A small propeller pushes our pool robot sideways along the waterline. This part carries its motor and guides its water.

Datum is the motor's mounting face, outward positive. The potted motor is 24 mm in diameter, lies behind the face, and has two M3 threads 8 mm above and below its 5 mm shaft. The propeller is 38 mm across and fills 8 to 20.5 mm. The robot's louvred side port begins at 35 mm. Two chassis bosses, for 3.5 mm screws, end at 11 mm, 30 above and below the shaft. The chassis wall, from -2 to 1 mm, has an opening 50 mm long and 48 high.

Water comes from inside the flooded hull. The motor gives 0.02 N m at 3,500 rpm. One per robot, 100,000 a year.

Loads are tiny, 0.02 N m and the jet's own push, so the shape is set by the flow. Moulded ABS stands pool water, and here it is out of the sun.

A tube runs from -8 to 34 mm, ending 1 mm short of the port so that little of the jet escapes into the hull. Its bore is 40 mm at the motor's face and widens gently to 40.7 at the outlet. Round the propeller that leaves a little over 1 mm at the blade tips. Toward the hull it flares at 4 degrees to let water in.

The motor screws to a 24 mm disc, 2.5 thick, on three arms. They are only 2 mm thick and block about 48 of the 804 square millimetres round the motor. Two ears at 11 mm rest on the bosses. The mould parts at these ears outside and at the motor's face inside, so it needs no slides.

The model, in FreeCAD:

```python
"""Jet duct. z = 0 is the face of the jet's motor."""

import math
import FreeCAD as App
import Part
from FreeCAD import Vector

WALL = 2.5
THIN = 2
DRAFT, DEEP_DRAFT = 1, 0.6
SIDES = (1, -1)  # both ways from a middle
CLEAR = {2.2: 2.5, 2.9: 3.2, 3.5: 3.9, 4.2: 4.6, 5.5: 6}
AXLE_Z = 60
JET_Y = -42.7
JET_BORE = 40
JET_MOTOR_X = 138
JET_END = 172
JET_POSTS = [(JET_Y, AXLE_Z + way * 30) for way in SIDES]
JET_FLANGE_X = 149


def slope(degrees):
    return math.tan(math.radians(degrees))


def post(d, root, tip, draft=DRAFT):
    """A drafted round along z, d across at its tip."""
    height = abs(tip - root)
    return Part.makeCone(d / 2 + height * slope(draft), d / 2, height, Vector(0, 0, root), Vector(0, 0, tip - root))


def bore(d, start, end, x=0, y=0):
    """A straight hole along z."""
    return Part.makeCylinder(d / 2, abs(end - start), Vector(x, y, min(start, end)))


def slot(width, height, z=0):
    """A slot along y, width long and height across."""
    r, end = height / 2, (width - height) / 2
    a, b = Vector(r, -end, z), Vector(r, end, z)
    c, d = Vector(-r, end, z), Vector(-r, -end, z)
    return Part.Face(Part.Wire([
        Part.LineSegment(a, b).toShape(),
        Part.Arc(b, Vector(0, end + r, z), c).toShape(),
        Part.LineSegment(c, d).toShape(),
        Part.Arc(d, Vector(0, -end - r, z), a).toShape(),
    ]))


def pad(width, height, root, tip, draft=DRAFT):
    """A drafted block along z, with its size given at the root."""
    less = (tip - root) * slope(draft)
    x, y = width / 2, height / 2
    # a wedge tapers along its y, so it is stood up
    block = Part.makeWedge(-x, root, -y, -y + less, -x + less, x, tip, y, y - less, x - less)
    return block.rotated(Vector(0, 0, 0), Vector(1, 0, 0), 90)


JET_SHAFT = (5, 4.4, 10)  # diameter, across the flat, length in the hub

ears, end = JET_FLANGE_X - JET_MOTOR_X, JET_END - JET_MOTOR_X

duct = post(JET_BORE + 4.4, ears, end, DEEP_DRAFT).multiFuse([
    post(JET_BORE + 4.5, ears, -8, DEEP_DRAFT),
    slot(2 * (JET_POSTS[0][1] - AXLE_Z) + 11, 11, ears).extrude(Vector(0, 0, WALL)),
]).removeSplitter()
duct = duct.cut(post(JET_BORE, end, 0, DEEP_DRAFT))
duct = duct.cut(post(JET_BORE, -10, 0, 4))

hub = Part.makeCylinder(12, WALL)
spoke = pad(10, THIN, 0, 6).translated(Vector(16, 0, 0))
spokes = [spoke.rotated(Vector(0, 0, 0), Vector(0, 0, 1), k * 120) for k in range(3)]
duct = duct.multiFuse([hub] + spokes).removeSplitter()

holes = [bore(JET_SHAFT[0] + 2, 0, WALL)]
holes += [bore(3.3, 0, WALL, y=way * 8) for way in SIDES]
holes += [bore(CLEAR[3.5], ears, ears + WALL, y=z - AXLE_Z) for _, z in JET_POSTS]
for hole in holes:
    duct = duct.cut(hole)

result = duct.removeSplitter()
Part.show(result)
```
